Two uprights, 540 mm apart, carry the bar by which people push a 690 kg machine across a floor. Each stands welded on the middle of a 110 mm square foot plate, which has a 10 mm hole at its centre; measured from that plate's top, the bar's centre line is 709 mm up, and a 20 mm square rail joins the uprights at 370 mm. The bar is 30 mm square tube with its ends cut at 45°, and starting the machine puts 170 N on each upright at the bar's height. The shop needs 200 a year for indoor use.

Hands slide round the corner between bar and upright, so I want no open tube end or cap there. The post is the same 30 mm square tube as the bar and meets it in a 45° mitre; its centre line is 709 mm long.

With a 2 mm wall the section modulus is about 1.8 cm³. At the foot, 170 N × 709 mm gives 66 MPa in S235, and the top moves by about 3.5 mm, which is stiff enough for a push bar.

It is sawn at both ends and has no holes. The rail is welded to its face, and the hole in the foot plate already lets the air out during welding.

The model, in CadQuery:

```python
"""Push post."""

import cadquery as cq

DECK_Z = 230
PUSH_TUBE = (30, 30, 2)  # wide, high, wall
PUSH_Z = 947
PUSH_FOOT_T = 8
PUSH_POST_L = PUSH_Z - DECK_Z - PUSH_FOOT_T

w, h, wall = PUSH_TUBE

# Cold-formed tube along X
bore = (
    cq.Workplane("YZ")
    .rect(w - 2 * wall, h - 2 * wall)
    .extrude(PUSH_POST_L + h)
    .edges("|X")
    .fillet(wall)
)
tube = (
    cq.Workplane("YZ")
    .rect(w, h)
    .extrude(PUSH_POST_L + h)
    .edges("|X")
    .fillet(2 * wall)
    .cut(bore)
)

# The top end is sawn at 45 degrees
bevel = (
    cq.Workplane("XZ")
    .polyline([
        (PUSH_POST_L + h, -h),
        (PUSH_POST_L + 2 * h, -h),
        (PUSH_POST_L + 2 * h, h),
        (PUSH_POST_L - h, h),
    ])
    .close()
    .extrude(w, both=True)
)

result = tube.cut(bevel)
```
